A switch's door must stay shut while the switch is on. Your part sits on the inside of the door and is caught by a sliding bolt.

Coordinates: x from the left edge, y back from the door's face, z up, in mm. The door has two bosses ending at y 13, at x 336, z 89.5 and 107.5, for 4.2 tapping screws. The bolt fills y 8.6–12.6 and z 107–116.5. It spans x 370–401 in OFF and x 344–375 in ON. In OFF the door must swing forward freely about a hinge at x 9.5.

Somebody pulling the handle with 250 N puts about 200 N on the catch. Dry, indoor air; 3,000 a year.

The bolt passes in front of the bosses' end plane, so a flat plate on the bosses is already in the right place: its face lies 0.4 mm behind the bolt. No bend is needed. I cut it by laser from 3 mm mild steel and zinc-plate it.

It reaches to x 360. In ON the bolt covers 16 mm of it; in OFF 10 mm of air remains and the door opens.

The catch force acts about 16 mm from the screw line: 200 × 16 = 3,200 N mm. Across the two 4.5 mm holes 25.5 mm of width is left, which gives about 84 MPa if both screws share the load. The plate runs up to z 116.5 to use the bolt's full height. Corners are rounded to 3 mm for the hands that change fuses behind the open door.

CAD program (CadQuery, mm):

```python
"""Door hook."""

import cadquery as cq

SMALL_CLEAR = 4.5
DOOR_BOSS_Y = 13
HOOK, HOOK_SCREWS = (326, 360, 82, 116.5), [(336, 89.5), (336, 107.5)]
BRACKET_T = 3

x0, x1, z0, z1 = HOOK
back = cq.Workplane("XZ", origin=(0, DOOR_BOSS_Y, 0))

screw_holes = back.pushPoints(HOOK_SCREWS).circle(SMALL_CLEAR / 2).extrude(-BRACKET_T)

hook = (
    back.moveTo((x0 + x1) / 2, (z0 + z1) / 2)
    .rect(x1 - x0, z1 - z0)
    .extrude(-BRACKET_T)
    .edges("|Y")
    .fillet(3)
    .cut(screw_holes)
)

result = hook
```
